This part joins a robot's forearm to its tilting hand and sees peaks of 4,000 N·m in twist and 3,500 N·m in tilt. Take the wrist centre as datum, x forward and y along the tilt axis: a reducer output of 172 mm diameter with twelve M10 threads at 77.5 mm radius meets it at x = -243, a tilt reducer with a 78 mm spigot, sixteen M8 screws on a 97 mm circle and a 10 mm dowel bolts on at y = 46, and a 45 x 68 x 12 bearing with a 50 x 68 x 8 seal outside it carries the hand's other cheek, whose inner face is at y = -58. Inside, a 25 mm tube in a 47 mm bearing seated at x = -66 drives a pair of 67 mm mitre gears that meet at the centre, and a 12 mm shaft with a 43 mm gear goes in from the front; the hand must swing 125° each way and end on buffers, gauges find the zero of twist and tilt on 8 mm pins seated at x = -236, y = 94 and x = -122, y = 43, the inside holds oil, and 1,000 are needed a year.

A flange, a slim neck and a hollow head in one piece call for a cored casting. Ductile iron keeps the neck slim: taken as a round tube of 87 by 59 mm, it sees 3,500 N·m / 51 cm³ = 69 MPa in bending and 4,000 / 102 = 39 MPa in twist.

The head is a 116 mm drum. Its tilt face has a 78 mm pilot, sixteen M8 threads on a 97 mm circle and a dowel slot. The slot is radial, so the pilot alone centres the reducer. The dowel clocks it and shares the peak torque: at 29 kN each and a friction of 0.15, class 12.9 screws alone hold 16 x 29 kN x 0.15 x 48.5 mm = 3,380 N·m of the 3,500, so it must not be left out. Opposite, one 68 mm bore takes both bearing and seal, with a lead-in for the seal.

The front is bored 44 mm through, which lets the shaft's 43 mm gear pass, and a 47 mm seat takes an end cap.

Two sunk, flat seats at x = -148 carry the buffers above and below the neck. Four milled flats behind the flange give the M10 heads a square seat. Two small reamed seats take the pins that mark zero.

CAD program (build123d, mm):

```python
"""Wrist body."""

import math
from bisect import bisect
from functools import cache
from itertools import accumulate
from typing import NamedTuple
from build123d import *

STOCK = 3  # on machined faces of castings
REGISTER = 0.2
DOWEL_D = 10
DOWEL_LENGTH = 20
SLOT_FIT, SLOT_PLAY = 0.02, 1  # the room of a dowel across and along its slot
PITCH = {3: 0.5, 4: 0.7, 5: 0.8, 6: 1, 8: 1.25, 10: 1.5, 12: 1.75, 16: 2, 20: 2.5, 24: 3}
CLEAR = {3: 3.4, 4: 4.5, 5: 5.5, 6: 6.6, 8: 9, 10: 11, 12: 13.5, 16: 17.5, 20: 22, 24: 25}
X, Y, Z = Vector(1, 0, 0), Vector(0, 1, 0), Vector(0, 0, 1)
ON_BASE = (Align.CENTER, Align.CENTER, Align.MIN)


class Holes(NamedTuple):
    """Like holes drilled into a face. tap: the thread's depth; spot: diameter and height of a spot face or counterbore above it."""
    at: Plane
    spots: list
    d: float
    depth: float
    tap: float = 0
    spot: tuple = None
    ream: bool = False
    fine: float = 0

    @property
    def pitch(self):
        return self.fine or PITCH[self.d]

    @property
    def drill(self):
        return round(self.d - self.pitch, 2) if self.tap else self.d - 0.25 if self.ream else self.d

    def places(self, lift=0):
        return [self.at.location * Pos(x, y, lift) for x, y in self.spots]


class Seat(NamedTuple):
    """A machined round floor and the wall above it. inner: the opening in the floor; cored: the bore as cast."""
    at: Plane
    d: float
    height: float = STOCK + 1
    inner: float = 0
    cored: float = 0


class Pocket(NamedTuple):
    """A milled floor whose outline runs round circles."""
    at: Plane
    circles: list
    height: float = STOCK + 1


class Slot(NamedTuple):
    """A dowel's hole, drawn out along X: it grips the dowel across, and forgives its distance from the other fits."""
    at: Plane
    depth: float
    d: float = DOWEL_D

    @property
    def circles(self):
        return [(x, y, (self.d + SLOT_FIT) / 2) for x, y in pair(SLOT_PLAY)]

    @property
    def pilot(self):
        return Holes(self.at, CENTRE, self.d - 0.5, self.depth)


class Lead(NamedTuple):
    """The 30 degree lead-in for a seal at the mouth of a bore."""
    at: Plane
    d: float
    length: float


class Vee(NamedTuple):
    """A straight 90 degree groove along X."""
    at: Plane
    length: float
    depth: float


def face(normal, x=0, y=0, z=0):
    """A work plane through a point."""
    return Plane((x, y, z), x_dir=X if abs(normal.X) < 1e-9 else Z.cross(normal) * math.copysign(1, normal.X), z_dir=normal)


def polar(radius, angle, x=0, y=0):
    return x + radius * math.cos(math.radians(angle)), y + radius * math.sin(math.radians(angle))


def circle_of(pcd, count, start=0):
    return [polar(pcd / 2, start + 360 * k / count) for k in range(count)]


def grid(a, b, x=0, y=0):
    return [(x + a / 2, y - b / 2), (x + a / 2, y + b / 2), (x - a / 2, y + b / 2), (x - a / 2, y - b / 2)]


def pair(a, x=0, y=0):
    return [(x - a / 2, y), (x + a / 2, y)]


def oblong(a, b, r, x=0, y=0):
    return [(*p, r) for p in dict.fromkeys(grid(a - 2 * r, b - 2 * r, x, y))]


CENTRE = [(0, 0)]


def tapped(at, spots, size, thread, **more):
    return Holes(at, spots, size, thread + 2 * PITCH[size], thread, **more)


def cleared(at, spots, size, thickness, **more):
    return Holes(at, spots, CLEAR[size], thickness + 1, **more)


class Reducer(NamedTuple):
    """A cycloidal unit. The case's flange stands on z = 0, its spigot is below, the carrier's face is at z = output."""
    d: float
    flange: float
    spigot: float
    below: float
    nose: float
    carrier: float
    output: float
    case_screw: int
    case_spots: list
    carrier_screw: int
    carrier_spots: list
    bore: float
    spigot_play: float = REGISTER
    carrier_play: float = REGISTER


R4 = Reducer(238, 36, 190, 30, 36, 172, 65, 10, circle_of(216, 12, 15), 10, [polar(77.5, quarter + aside) for quarter in (0, 90, 180, 270) for aside in (-15, 0, 15)], 44)
A5_PCD = 97
R5 = Reducer(220, 18, 160, 46, 28, 116, -54, 8, circle_of(196, 12, 15), 8, [spot for k, spot in enumerate(circle_of(A5_PCD, 18)) if k % 9], 34)
NOTCH_SHANK = 8
NOTCH_D = 12


def notch_seat(normal, groove, *origin):
    return Holes(Plane(origin, groove, normal), CENTRE, NOTCH_SHANK, 7.5, spot=(NOTCH_D + 2, 4), ream=True)


BODY_FACE = -243
SIDES = (1, -1)
HOLDERS = {"A4": ((-334, 117), (-236, 94), 48), "A6": ((149, 95), (204, 79), 24)}
A5_NOTCH = (-122, 43)
HEAD_R, HEAD_HALF, BODY_FLANGE, BODY_FLANGE_D = 58, 46, 22, 196
NECK_ROWS = [(-228, -64, 64, -64, 64, 2.1, 0), (-200, -58, 58, -60, 60, 2.3, 0), (-160, -49, 49, -52, 52, 2.8, 0), (-118, -44, 44, -47, 47, 3.5, 0), (-20, -43, 43, -45, 45, 4, 0)]
TUBE_BEARING_X = -66
NECK_BUFFER_X, NECK_BUFFER_Z = -148, 46  # the tilt buffers stand where the cone of the hand comes down flat on the neck
SEAL_FACE, A5_SEAL = -55, (50, 68, 8)  # the lip seal stands outside the hand's bearing
CAP_X = 44
CAP_D = 47
BODY_CUTS = {
    "rim": Seat(face(-X, BODY_FACE - 5), BODY_FLANGE_D + 10, inner=150),
    "seat": Seat(face(-X, BODY_FACE), R4.carrier, 6, 60),
    "tube bearing": Seat(face(-X, TUBE_BEARING_X), 47, 24),
    "hub": Seat(face(-X, -26), 41, -26 - TUBE_BEARING_X),
    **{f"screw seats {k}": Pocket(Plane(X * (BODY_FACE + BODY_FLANGE + 11) + way * 65, X, way), oblong(22, 84, 11), 34) for k, way in enumerate((Y, Z, -Y, -Z))},
    "screws": cleared(face(X, BODY_FACE + BODY_FLANGE), R4.carrier_spots, R4.carrier_screw, BODY_FLANGE),
    "A5 face": Seat(face(Y, y=HEAD_HALF), 2 * HEAD_R + 8, inner=66),
    "A5 bore": Seat(face(Y, y=HEAD_HALF - 10), 78, 11, 70, 72),
    "A5 carrier": tapped(face(Y, y=HEAD_HALF), R5.carrier_spots, R5.carrier_screw, 16),
    "dowel slot": Slot(face(Y, A5_PCD / 2, HEAD_HALF), DOWEL_LENGTH / 2 + 1),
    "bearing face": Seat(face(-Y, y=SEAL_FACE), 2 * HEAD_R + 8, inner=50),
    "bearing": Seat(face(-Y, y=12 - HEAD_HALF), A5_SEAL[1], 13 - HEAD_HALF - SEAL_FACE, 56, 60),
    "seal lead-in": Lead(face(-Y, y=SEAL_FACE), A5_SEAL[1], 1),
    "cap": Seat(face(X, CAP_X), CAP_D, HEAD_R + 1 - CAP_X),
    "ram way": Seat(face(X, CAP_X - 14), CAP_D - 3, 14),
    "notch": notch_seat(Y, X, *A5_NOTCH),
    "A4 notch": notch_seat(Y, X, *HOLDERS["A4"][1]),
    **{f"buffer {k}": tapped(face(Z * side, NECK_BUFFER_X, 0, side * NECK_BUFFER_Z), CENTRE, 6, 8, spot=(28, 8)) for k, side in enumerate(SIDES)},
}


def section(x, y0, y1, z0, z1, n, mid, slope, side):
    """The outline across X at x: y0 to y1 wide at height mid, z0 to z1 high. n: 2 an ellipse, 3 full, 6 nearly square; (above, below) if they differ. Both halves lean in from mid by slope, the draft."""
    y, half, edges = (y0 + y1) / 2, (y1 - y0) / 2, []
    for high, power in zip((z1 - mid, z0 - mid), n if isinstance(n, tuple) else (n, n)):
        if abs(high) < 1e-6:
            edges.append(Edge.make_line((x, y1, mid), (x, y0, mid)))
            continue
        lean = min(slope * abs(high), 0.6 * half)
        turns = [k * math.pi / 400 for k in range(401)]
        rise = [abs(math.sin(t)) ** (2 / power) if 0 < k < 400 else 0 for k, t in enumerate(turns)]
        fine = [Vector(x, y + (half - lean * r) * math.copysign(abs(math.cos(t)) ** (2 / power), math.cos(t)), mid + high * r) for t, r in zip(turns, rise)]
        run = [0, *accumulate((b - a).length for a, b in zip(fine, fine[1:]))]
        spots = [(bisect(run, s := run[-1] * k / 12) - 1, s) for k in range(1, 12)]
        points = [fine[0], *(fine[i] + (fine[i + 1] - fine[i]) * ((s - run[i]) / (run[i + 1] - run[i])) for i, s in spots), fine[-1]]
        ways = [Vector(0, -lean, way * high).normalized() * (run[-1] / 12) for way in (1, -1)]
        edges.append(Edge.make_spline(points, ways, parameters=list(range(13)), scale=False))
    return Wire([edges[side < 0], Edge.make_line((x, y0, mid), (x, y1, mid))] if side else edges)


def rounded(s, depth, how):
    """Rows that close the end s over depth: a "dome", a barrel about "y" or "z" (which narrows at its tip, for draft), or "flat" with an edge of that radius."""
    x, y0, y1, z0, z1, n, mid = s
    y, out = (y0 + y1) / 2, []
    for f in (0.12, 0.2, 0.3, 0.4, 0.5, 0.6, 0.7, 0.8, 0.87, 0.93, 0.97, 0.99, 1):
        fy, fz = {"dome": (f, f), "y": (1, f), "z": (f, 1 - (1 - f) ** 4 * 1.3), "flat": (1, 1)}[how]
        edge = abs(depth) * (1 - f) * (how == "flat")
        out.append((x + depth * (1 - math.sqrt(1 - f * f)), y + (y0 - y) * fy + edge, y + (y1 - y) * fy - edge, mid + (z0 - mid) * fz + edge, mid + (z1 - mid) * fz - edge, n, mid))
    return out


def even(rows):
    """Rows at even steps, on curves that pass through the given ones and never overshoot them: a loft through uneven sections bulges."""
    flat = [(*r[:5], *(r[5] if isinstance(r[5], tuple) else (r[5], r[5])), r[6]) for r in rows]
    steps = [math.hypot(b[0] - a[0], max(abs(v - u) for u, v in zip(a[1:5], b[1:5]))) for a, b in zip(flat, flat[1:])]
    rates = [[(v - u) / h for u, v in zip(a, b)] for a, b, h in zip(flat, flat[1:], steps)]
    slopes = [rates[0], *([2 * p * q / (p + q) if p * q > 0 else 0 for p, q in zip(a, b)] for a, b in zip(rates, rates[1:])), rates[-1]]
    out, count = [], min(max(round(sum(steps) / 15), 20), 40)
    for i in range(count):
        s, k = i * sum(steps) / (count - 1), 0
        while k < len(steps) - 1 and s > steps[k]:
            s, k = s - steps[k], k + 1
        t, h = s / steps[k], steps[k]
        r = [(1 + 2 * t) * (1 - t) ** 2 * a + t * (1 - t) ** 2 * h * p + t * t * (3 - 2 * t) * b + t * t * (t - 1) * h * q for a, b, p, q in zip(flat[k], flat[k + 1], slopes[k], slopes[k + 1])]
        out.append((*r[:5], (r[5], r[6]), r[7]))
    return out


def laid(rows, wall, start, end, past):
    rows = [(*r[:5], r[5] if len(r) > 5 else 2.5, r[6] if len(r) > 6 else (r[3] + r[4]) / 2) for r in rows]
    if wall:
        slope = lambda k, i: (rows[min(k + 1, len(rows) - 1)][i] - rows[max(k - 1, 0)][i]) / (rows[min(k + 1, len(rows) - 1)][0] - rows[max(k - 1, 0)][0])
        rows = [(r[0], *(r[i] + wall * math.hypot(1, slope(k, i)) * (1 if i % 2 else -1) for i in range(1, 5)), *r[5:]) for k, r in enumerate(rows)]
    for way, how in ((1, start), (-1, end)):
        first, rest = (rows[0], rows[1:]) if way > 0 else (rows[-1], rows[-2::-1])
        first = (first[0] + way * (wall if how else -past * bool(wall)), *first[1:])
        rows = ((rounded(first, way * max(how[0] - wall, 1), how[1]) if how else [first]) + rest)[::way]
    return even(rows)


def stave_seams(edge, count, fine=120):
    """Points along a curve from its start, closer where it bends more."""
    points = [edge @ (k / fine) for k in range(fine + 1)]
    bends = [(b - a).get_angle(c - b) for a, b, c in zip(points, points[1:], points[2:])]
    run = [0, *accumulate(math.sqrt(bend + 0.4) for bend in [bends[0], *bends])]
    spots = [(bisect(run, s := run[-1] * k / count) - 1, s) for k in range(count)]
    return [edge @ ((i + (s - run[i]) / (run[i + 1] - run[i])) / fine) for i, s in spots]


def body(rows, wall=0.0, start=None, end=None, side=0, past=1.0, draft=4.5, at=Plane.XY, staves=0):
    """A smooth solid along X through rows (x, y0, y1, z0, z1, n, mid); n and mid may be left off; mid = z0 (a flat bottom) is for solid bodies with square or dome ends only.
    start, end: (depth, "dome", "y", "z" or "flat") closes that end inside the first or last x, round or with an edge radius, and the next row lies further in than depth; None cuts it square and leaves it open.
    With wall: the room inside, which runs past an open end. side: 1 or -1 gives only what lies above or below mid; a room then reaches 1 past it, so that a half shell is the one less the other. at: where X, Y and Z lie.
    staves: each half is built from so many strips."""
    rows = [(*r[:6], r[6] - side * bool(wall)) for r in laid(rows, wall, start, end, past)]
    near = [(rows[max(k - 1, 0)], rows[min(k + 1, len(rows) - 1)]) for k in range(len(rows))]
    steep = [min(math.hypot(1, max(abs(b[1] - a[1]), abs(b[2] - a[2])) / (b[0] - a[0])), 4) for a, b in near]
    wires = [at * section(*r, math.tan(math.radians(draft)) * s, side) for r, s in zip(rows, steep)]
    return Solid.make_loft([Wire.make_polygon([p for edge in wire.edges() for p in stave_seams(edge, staves)]) for wire in wires] if staves else wires)


def tangents(circles):
    """Start, end and direction of each straight of an outline that runs anticlockwise round circles (x, y, radius); a negative radius is a hollow."""
    runs = []
    for (ax, ay, ar), (bx, by, br) in zip(circles, [*circles[1:], circles[0]]):
        way = math.atan2(by - ay, bx - ax) + math.asin((ar - br) / math.hypot(bx - ax, by - ay))
        out = math.degrees(way) - 90
        runs.append((polar(ar, out, ax, ay), polar(br, out, bx, by), (math.cos(way), math.sin(way))))
    return runs


def belt(circles):
    """The sketch of such an outline."""
    with BuildSketch(mode=Mode.PRIVATE) as sketch:
        if len(circles) == 1:
            with Locations(circles[0][:2]):
                Circle(circles[0][2])
        else:
            runs = tangents(circles)
            with BuildLine():
                for (a, b, way), (c, _, _) in zip(runs, [*runs[1:], runs[0]]):
                    Line(a, b)
                    if math.dist(b, c) > 1e-6:
                        TangentArc(b, c, tangent=way)
            make_face()
    return sketch.sketch


def turned(outside, inside=None, at=Plane.XY, blends=(), mode=Mode.ADD):
    """A solid of revolution between two (radius, z) lines; blends: (point, radius) of corners that are rounded."""
    inside = inside or [(0, outside[0][1]), (0, outside[-1][1])]
    with BuildSketch(Plane.XZ, mode=Mode.PRIVATE) as half:
        with BuildLine():
            Polyline(*dict.fromkeys([*outside, *inside[::-1]]), close=True)
        make_face()
        for point, radius in blends:
            fillet(half.vertices().sort_by_distance((*point, 0))[0], radius)
    revolve(at.location * half.sketch, Axis(at.origin, at.z_dir), mode=mode)


def rod(at, d, length, mode=Mode.ADD):
    with Locations(at):
        Cylinder(d / 2, length, align=ON_BASE, mode=mode)


def machine(*features):
    """Cuts seats, pockets and holes into the part in hand."""
    cutters = []
    for f in features:
        with BuildPart(mode=Mode.PRIVATE) as cut:
            if isinstance(f, Seat):
                Cylinder(f.d / 2, f.height, align=ON_BASE)
            elif isinstance(f, Pocket):
                extrude(belt(f.circles), f.height, dir=Z)
            elif isinstance(f, Slot):
                extrude(belt(f.circles), f.depth, dir=-Z)
                turned([(0, -f.depth - 0.3 * f.pilot.d), (f.pilot.d / 2, -f.depth)])
            elif isinstance(f, Lead):
                turned([(f.d / 2, -f.length), (f.d / 2 + f.length * math.tan(math.radians(30)), 0)])
            elif isinstance(f, Vee):
                with Locations(Rot(45, 0, 0)):
                    Box(f.length, *[f.depth * math.sqrt(2)] * 2)
            else:
                full = f.tap or f.depth - f.ream * (f.d < 12)
                line = [(0, -f.depth - 0.3 * f.drill), (f.drill / 2, -f.depth), (f.drill / 2, -full), (f.d / 2, -full), (f.d / 2, 0)]
                turned(line + ([(f.spot[0] / 2, 0), (f.spot[0] / 2, f.spot[1])] if f.spot else []))
        cutters += [at * cut.part for at in (f.places() if isinstance(f, Holes) else [f.at.location])]
    add(cutters, mode=Mode.SUBTRACT)


@cache
def wrist_body_outside():
    shoulder = (BODY_FLANGE_D / 2 - 6, BODY_FACE + BODY_FLANGE + 2)
    with BuildPart() as wrist:
        add(body(NECK_ROWS))
        turned([(BODY_FLANGE_D / 2, BODY_FACE - 8), shoulder, (50, shoulder[1] + 16)], at=face(X), blends=[(shoulder, 4)])
        rod(face(Y, y=SEAL_FACE - STOCK), 2 * HEAD_R, HEAD_HALF - SEAL_FACE + 2 * STOCK)
    return wrist.part


@cache
def wrist_body_room():
    with BuildPart() as room:
        turned([(80, BODY_FACE - 14), (80, BODY_FACE - STOCK), (44, BODY_FACE - STOCK), (30, NECK_BUFFER_X), (29, TUBE_BEARING_X - 20), (17, TUBE_BEARING_X - 18), (17, -20)], at=face(X))
        turned([(30, SEAL_FACE - 8), (30, -29), (41, -26), (41, 22), (36, 27), (36, HEAD_HALF + 8)], at=face(Y))
        rod(face(X, -38), 74, 30)
    return room.part


with BuildPart() as wrist:
    add(wrist_body_outside())
    add(wrist_body_room(), mode=Mode.SUBTRACT)
    machine(*BODY_CUTS.values())

result = wrist.part
```
